This shaft drives the upper roller of a bottle elevator. Datum is the middle between the hopper's walls; the reducer is on the negative side.

Two flange bearings, bore 25, have their inner rings at 332–366 on each side, held by grub screws. The roller's two hubs, bore 25, sit at 271–303 on each side and have 8 mm keyways. Their keys must go in after the shaft has been pushed through hubs and bearings.

A worm reducer hangs on the shaft's end. Its hollow shaft has bore 18 and a 6 mm keyway, runs from -396 to -473, and must not creep along. The positive end must stay inside the wall at 368.

Torque is 50 N·m, 75 at peak, at 28 rpm. The belt pulls the roller with about 2 kN. Dry hall, 60 a year.

The reducer's bore fixes the thin end, so I check that first. At the keyway the 18 stub is worth about 14.5 mm: 16 × 75,000 / (π × 14.5³) = 125 MPa in shear. C45 stands about 200; S235 would be near its limit. The shaft is turned and ground.

The main part is 24.98 across and runs from -396 to 367. The belt puts 1 kN on each hub, about 64 from the bearing's middle: 64 N·m, or 70 MPa across the 21 mm left under the hub keyways.

The step at -396 is the reducer's shoulder. The stub ends at -472, 1 mm inside the hollow shaft, so a washer and an M8 screw in the shaft's end clamp that hollow shaft against the shoulder. The thread reaches 17 deep, and its first 4 mm are drilled away to give the screw free length to stretch.

The hub keyways are 57 long for 25 keys. Each key is laid in the gap between hub and bearing and slid home.

The model, in FreeCAD:

```python
"""Head shaft."""

import FreeCAD as App
import Part
from FreeCAD import Vector

PITCH = {3: 0.5, 4: 0.7, 5: 0.8, 6: 1, 8: 1.25, 10: 1.5, 12: 1.75, 14: 2, 16: 2}  # metric coarse threads
LEAD_IN = 0.5  # chamfer of seats and shaft ends
WALL, INSIDE = 3, 736  # side walls, and the room between them
MID = WALL + INSIDE / 2
ROLLER_L = 570
SHAFT_D, SHAFT_END_D = 25, 18
HUB_DISC = 14
DRIVE_PLATE_T = 15
ARM_GAP = 6
TORQUE_ARM_T = 4
GEAR_W = 78
GEAR_FACE = -DRIVE_PLATE_T - ARM_GAP - TORQUE_ARM_T
END_THREAD = (8, 17)
END_RELIEF = (8.5, 4)
X = Vector(1, 0, 0)


def hole(shape, x, d, depth):
    return shape.cut(Part.makeCylinder(d / 2, depth, Vector(x, 0, 0), X))


def drilled(shape, x, d, depth):
    """Blind hole that ends in the drill's point."""
    shape = hole(shape, x, d, depth)
    return shape.cut(Part.makeCone(d / 2, 0, 0.3 * d, Vector(x + depth, 0, 0), X))


def tapped(shape, x, d, depth):
    """Blind thread, with the tap drill three pitches deeper."""
    shape = drilled(shape, x, round(d - PITCH[d], 2), depth + 3 * PITCH[d])
    return hole(shape, x, d, depth)


def slot(x, length, width, floor, height):
    r = width / 2
    a, b = x - length / 2 + r, x + length / 2 - r
    edges = [
        Part.LineSegment(Vector(a, -r, floor), Vector(b, -r, floor)).toShape(),
        Part.Arc(Vector(b, -r, floor), Vector(b + r, 0, floor), Vector(b, r, floor)).toShape(),
        Part.LineSegment(Vector(b, r, floor), Vector(a, r, floor)).toShape(),
        Part.Arc(Vector(a, r, floor), Vector(a - r, 0, floor), Vector(a, -r, floor)).toShape(),
    ]
    return Part.Face(Part.Wire(edges)).extrude(Vector(0, 0, height))


KEYWAY_L = 57  # long enough to lay the key in beside the hub and slide it home
KEYWAY_X = ROLLER_L / 2 - HUB_DISC + 19 - 12.5 + KEYWAY_L / 2
SHAFT_RIGHT = INSIDE / 2 - 1


def turned_shaft(*steps):
    """Shaft along x from (diameter, from, to), with a lead-in at both ends."""
    parts = [Part.makeCylinder(d / 2, b - a, Vector(a, 0, 0), X) for d, a, b in steps]
    body = parts[0].multiFuse(parts[1:]).removeSplitter()
    ends = (steps[0][1], steps[-1][2])
    rims = [e for e in body.Edges if any(abs(e.CenterOfMass.x - x) < 1e-4 for x in ends)]
    return body.makeChamfer(LEAD_IN, rims)


HEAD_SHAFT = ((SHAFT_END_D - 0.02, GEAR_FACE - GEAR_W + 2 - MID, GEAR_FACE - MID), (SHAFT_D - 0.02, GEAR_FACE - MID, SHAFT_RIGHT))
HUB_KEYWAYS = [(side * KEYWAY_X, KEYWAY_L, 8, SHAFT_D / 2 - 4) for side in (-1, 1)]  # middle, length, width, floor
GEAR_KEYWAY = (GEAR_FACE - GEAR_W / 2 - MID, 32, 6, SHAFT_END_D / 2 - 3.5)

shaft = turned_shaft(*HEAD_SHAFT)
for x, length, width, floor in [*HUB_KEYWAYS, GEAR_KEYWAY]:
    shaft = shaft.cut(slot(x, length, width, floor, 10))
stub_end = HEAD_SHAFT[0][1]
shaft = tapped(shaft, stub_end, *END_THREAD)
shaft = drilled(shaft, stub_end, *END_RELIEF)  # leaves the screw a free length to stretch

result = shaft.removeSplitter()
Part.show(result)
```
